- Back half of a toy hand controller, 200,000 a year. Datum: its back under the storage bay's centre, z into the case, far edge +y; mm.
- Front housing: seam z 15, 113 x 75, wall 1.6. Four 2 x 10 screws at (±47.5, 9.3), (±44, -30) pass a board at z 13.9 to 15.1; tips z 21.9.
- Lid pins: 3 mm, axis y 23.4, z 32.2. Block them from the near side at x ±36.1, through notches in the board's far edge, 4 wide, y 18.65 to 21.5.
- Three AAA cells along x: pitch 10.8, middle axis y -18, z 6.85; 4.5 N each. Bay floor above, z 14.1.
- Contacts: 0.3 strips at x ±25.4, from z 1.7, with barbs ending at z 3.2.
- Door: 53.2 x 34.8 x 1.5, centred y -18; tongues at x ±12, near edge; ear on the far edge, 8.6 wide, to y 7.8, with a captive 2 x 10 screw at (0, 3.5), its waist 5.5 long.
- Power slider: 5 x 4.4 at (19, 14.5), travel 2.
- Buzzer: (-34.5, -28).

The cells lie partly under the bay, so the compartment's roof is held to z 12.2 with a 1.3 mm wall above it. That leaves 0.4 mm below the board and 0.6 mm below the bay floor.

ABS, injection moulded, makes compartment, bosses and hinge locks together. A tapered post at each side rises to z 33.7 and stands 0.1 mm behind the lid's pin. Closing the case therefore locks the hinge without another piece.

Ribs hold the contact strips against the end walls. Behind each strip a window has its lower edge at z 3.0, the ledge that catches the barb. The windows open upward, so the mould needs no slides.

Screw heads seat at z 11.9, and the bosses clamp the board against the front housing. Tabs rising 1.6 mm above the seam locate the two halves. The power slider sits in a 2 mm dish, where a pocket won't easily push it. Nine 2 mm holes let the buzzer's sound out.

The model, in CadQuery:

```python
"""Rear housing."""

import math
import cadquery as cq

DRAFT = 1.5
FACE, SPLIT, WALL = 31, 15, 1.6  # depths
RIM = [(30.5, 25.6, 4), (36, 28.3, 9), (50, 27, 14), (57.8, 17, 6), (54.4, 11.5, 4), (54.6, -29, 10), (55.5, -33, 8), (55.3, -45.2, 8.5), (32, -46.8, 4), (28.6, -44.3, 4)]
BACK_SCALE, BACK_SWELL = (0.94, 0.92), [(15, 0), (11, 0.02), (7, 0.1), (4, 0.27), (2, 0.5), (0.7, 0.78), (0, 1)]  # z, and share of the way from rim to back
GUIDES, GUIDE_L, GUIDE_T, GUIDE_H = [(53, -2), (53, -20), (42, 25.5), (18, -42.5)], 5, 1.2, 1.6  # tabs that locate the front housing on the rear one
HINGE_Y = 23.4
HINGE_Z = FACE + 1.2
HINGE_D = 3
HINGE_PLAY = 0.1
KEEPER_X, KEEPER_T, KEEPER_W = 36.1, 1.5, 1.9  # a post behind each of the lid's pins shuts it in at every angle; its tip stands in the front housing's face, which spares that housing's mould two slides
KEEPER_Y = HINGE_Y - HINGE_D / 2 - HINGE_PLAY - KEEPER_W / 2
MAIN_Z = 13.9
CASE_SCREWS = [(47.5, 9.3), (44, -30)]
CASE_PILOT = 1.6
CASE_HOLE = 2.3
CASE_WELL = 4.3
BOSS_D = 4
CASE_SEAT = MAIN_Z - 2
CASE_SCREW_L = 10
POWER_AT = (19, 14.5)
POWER_TRAVEL = 2
POWER_WELL = (20, 12, 2)
THUMB_L = 5
THUMB_W = 4.4
THUMB_GAP = 0.25
SOUND_AT, SOUND_PITCH, SOUND_D = (-34.5, -28), 3.4, 2
AAA_L = 44.3
CELLS_Y, CELLS_Z, CELLS_PITCH, HOLD_X, HOLD_ROOF, HOLD_WALL = -18, 6.85, 10.8, 25.4, 12.2, 1.3  # cell compartment
DOOR_T, DOOR_LAP, DOOR_SCREW_Y, DOOR_CUP_D, DOOR_CUP_H, DOOR_SEAT, DOOR_TONGUE_X, DOOR_TONGUE_W = 1.5, 1.2, 21.5, 6.6, 3, 1.8, 12, 6
DOOR_WAIST_L = 5.5
NAIL_W, NAIL_L, NAIL_DEPTH = 6, 8, 2.4  # notch that lets a nail under the door's ear
STRIP_W = 9.4
STRIP_H = 10.3
TAG_W = 2
STRIP_Z, TAG_Y = CELLS_Z - STRIP_H / 2, CELLS_PITCH + (STRIP_W - TAG_W) / 2


def lean(height, angle=DRAFT):
    return height * math.tan(math.radians(angle))


def peg(d, z0, z1, angle=DRAFT):
    """A round boss or core pin, d across at z0 and slimmer toward z1."""
    points = [(0, z0), (d / 2, z0), (d / 2 - lean(abs(z1 - z0), angle), z1), (0, z1)]
    return cq.Workplane("XZ").polyline(points).close().revolve(360, (0, 0), (0, 1))


def pad(w, l, z0, z1, r=0, at=(0, 0), angle=DRAFT):
    """A block or pocket, w by l at z0 and smaller toward z1."""
    less = lean(abs(z1 - z0), angle)

    def section(inset):
        sketch = cq.Sketch().rect(w - 2 * inset, l - 2 * inset)
        return sketch.vertices().fillet(r - inset) if r else sketch

    top = section(less).moved(cq.Location(cq.Vector(0, 0, z1 - z0)))
    return cq.Workplane("XY", origin=(at[0], at[1], z0)).placeSketch(section(0), top).loft(ruled=True)


def both(points):
    """Points of the right half, and their mirror images."""
    return [(way * x, y) for way in (1, -1) for x, y in points]


def placed(tool, points):
    """Copies of a solid at the given points."""
    return cq.Workplane("XY").pushPoints(points).eachpoint(lambda loc: tool.val().moved(loc), True).combine()


def outline(half, z, inset=0.0):
    """A symmetric outline from the corners (x, y, radius) of its right half, listed from far to near."""
    corners = [*half, *[(-x, y, r) for x, y, r in reversed(half)]]
    points, radii = [], []
    for before, (x, y, r), after in zip(corners[-1:] + corners, corners, corners[1:] + corners[:1]):
        a = (cq.Vector(x, y, 0) - cq.Vector(before[0], before[1], 0)).normalized()
        b = (cq.Vector(after[0], after[1], 0) - cq.Vector(x, y, 0)).normalized()
        points.append(cq.Vector(x, y, z) + cq.Vector(a.y + b.y, -a.x - b.x, 0) * (inset / (1 + a.dot(b))))
        radii.append(r + math.copysign(1, a.cross(b).z) * inset)
    face = cq.Face.makeFromWires(cq.Wire.makePolygon(points[::-1], close=True))
    for point, radius in zip(points, radii):
        corner = min(face.Vertices(), key=lambda v: (v.Center() - point).Length)
        face = face.fillet2D(max(radius, 0.2), [corner])
    return face.outerWire()


def tub(half, z0, z1, inset=0.0, angle=DRAFT):
    """An outline drawn from z0 to z1, and smaller toward z1."""
    sections = [outline(half, z0, inset), outline(half, z1, inset + lean(abs(z1 - z0), angle))]
    return cq.Workplane(obj=cq.Solid.makeLoft(sections, True))


def case(inset=0.0):
    """The body of the rear housing; with an inset, the room inside it."""
    middle = (RIM[1][1] + RIM[-2][1]) / 2
    edge = [(x * BACK_SCALE[0], middle + (y - middle) * BACK_SCALE[1], r * BACK_SCALE[1]) for x, y, r in RIM]
    squeeze = 1 - inset / abs(BACK_SWELL[-1][0] - SPLIT)
    sections = []
    for z, share in BACK_SWELL:
        half = [tuple(p + share * (q - p) for p, q in zip(a, b)) for a, b in zip(RIM, edge)]
        sections.append(outline(half, SPLIT + (z - SPLIT) * squeeze, inset + lean(abs(z - SPLIT))))
    return cq.Workplane(obj=cq.Solid.makeLoft(sections))


def hatch(more, z0, z1):
    """The outline of the battery door with the ear for its screw."""
    door = pad(2 * (HOLD_X + DOOR_LAP + more), 3 * CELLS_PITCH + 2 * (DOOR_LAP + more), z0, z1, r=1.5 + more, at=(0, CELLS_Y))
    ear = pad(DOOR_CUP_D + 2 + 2 * more, 2 * DOOR_CUP_D + 2 + 2 * more, z0, z1, r=3 + more, at=(0, CELLS_Y + DOOR_SCREW_Y - DOOR_CUP_D / 2))
    return door.union(ear)


def hold(more=0.0):
    """The room for three cells; with more, the walls round it."""
    return pad(2 * (HOLD_X + more) + 0.3, 3 * CELLS_PITCH + 2 * more + 0.3, 0.5, HOLD_ROOF + more, r=more, at=(0, CELLS_Y), angle=0.7)


def tongue_windows():
    near = CELLS_Y - 1.5 * CELLS_PITCH
    return [pad(DOOR_TONGUE_W + 0.9, 4.3, SPLIT, DOOR_T, at=(x, near - 1.5), angle=1) for x in (DOOR_TONGUE_X, -DOOR_TONGUE_X)]


def barb_windows():
    """One behind each contact: its lower edge is the ledge for the barb, and an end contact's lead leaves through it."""
    return [pad(2.6, 3.2, SPLIT, 2 * DOOR_T, at=(way * (HOLD_X + 0.85), CELLS_Y + way * y), angle=0.7) for way in (1, -1) for y in (TAG_Y, -CELLS_PITCH / 2)]


def power_well(more=0.0):
    return pad(POWER_WELL[0] + 2 * more, POWER_WELL[1] + 2 * more, 0.5 if more else 0, POWER_WELL[2] + more, r=4 + more, at=POWER_AT, angle=30)


def nail_notch(more=0.0):
    return pad(NAIL_W + 2 * more, NAIL_L + 2 * more, 0.5 if more else 0, NAIL_DEPTH + more, r=1.5 + more, at=(0, CELLS_Y + DOOR_SCREW_Y + NAIL_L / 2), angle=5)


def door_boss_bore():
    """Room for the thread of the door's screw when it is undone."""
    return peg(CASE_HOLE + 0.2, DOOR_CUP_H - 1, DOOR_SEAT + DOOR_WAIST_L, 0.7)


door_screw, slot, boss_top = (0, CELLS_Y + DOOR_SCREW_Y), HOLD_X - 0.5, DOOR_SEAT + CASE_SCREW_L + 0.7

keeper = (
    pad(KEEPER_T + 2 * lean(HINGE_Z, 0.6), KEEPER_W + 2 * lean(HINGE_Z, 0.6), 1, HINGE_Z + HINGE_D / 2, at=(KEEPER_X, KEEPER_Y), angle=0.6)
    .faces(">Z")
    .edges()
    .chamfer(0.3)
    .union(pad(KEEPER_T, 7, 1, SPLIT, at=(KEEPER_X, KEEPER_Y + 3.5), angle=0.6).intersect(case(WALL / 2)))
)

guides = placed(pad(GUIDE_L + 0.4, GUIDE_L + 0.4, 0, SPLIT + GUIDE_H, angle=0.7), both(GUIDES))
guides = guides.cut(tub(RIM, SPLIT + GUIDE_H, 0, WALL + 0.25 + GUIDE_T, 0.7))

room = (
    case(WALL)
    .cut(hold(HOLD_WALL))
    .cut(hatch(WALL, 0.5, 2 * DOOR_T))
    .cut(power_well(WALL))
    .cut(nail_notch(HOLD_WALL))
    .cut(placed(peg(DOOR_CUP_D + 3, 1, DOOR_CUP_H + 1.4), [door_screw]))
    .cut(placed(peg(BOSS_D + 1, 1, boss_top), [door_screw]))
    .cut(placed(peg(CASE_WELL + 3, 1, MAIN_Z, 1), both(CASE_SCREWS)))
    .cut(guides)
)

ribs = placed(pad(AAA_L - 8, 1.2, HOLD_ROOF, HOLD_ROOF - 3, angle=3), [(0, -CELLS_PITCH / 2), (0, CELLS_PITCH / 2)])
end_ribs = pad(2, 1.1, HOLD_ROOF, STRIP_Z + 3, at=(HOLD_X - 0.3, CELLS_PITCH / 2), angle=0.6)
for y, wide in ((CELLS_PITCH / 2, 3), (1.5 * CELLS_PITCH, 3), (-1.5 * CELLS_PITCH, 3)):
    end_ribs = end_ribs.union(pad(1.15, wide, HOLD_ROOF, STRIP_Z + 3, at=(slot - 0.55, y), angle=0.6))
ribs = ribs.union(end_ribs).union(end_ribs.rotate((0, 0, 0), (0, 0, 1), 180))

housing = (
    case()
    .cut(room)
    .union(guides.intersect(tub(RIM, SPLIT, SPLIT + GUIDE_H, WALL + 0.2, 3)))
    .union(keeper)
    .union(keeper.mirror("YZ"))
    .cut(hold())
    .cut(hatch(0.2, 0, DOOR_T))
    .cut(power_well())
    .cut(nail_notch())
    .union(ribs.translate((0, CELLS_Y, 0)))
)
for window in [*tongue_windows(), *barb_windows()]:
    housing = housing.cut(window)
for bore in (peg(DOOR_CUP_D + 0.6, 0, DOOR_CUP_H), door_boss_bore(), peg(CASE_PILOT, DOOR_CUP_H, boss_top, 0)):
    housing = housing.cut(placed(bore, [door_screw]))
for bore in (peg(CASE_WELL + 0.4, 0, CASE_SEAT, 1), peg(CASE_HOLE, CASE_SEAT, MAIN_Z, 0)):
    housing = housing.cut(placed(bore, both(CASE_SCREWS)))
housing = housing.cut(pad(THUMB_L + POWER_TRAVEL + 2 * THUMB_GAP + 0.1, THUMB_W + 2 * THUMB_GAP + 0.1, POWER_WELL[2], POWER_WELL[2] + WALL, r=0.8, at=POWER_AT))
sound_holes = [(SOUND_AT[0] + i * SOUND_PITCH, SOUND_AT[1] + j * SOUND_PITCH) for i in (-1, 0, 1) for j in (-1, 0, 1)]
housing = housing.cut(placed(peg(SOUND_D, 0, WALL), sound_holes))

result = housing
```
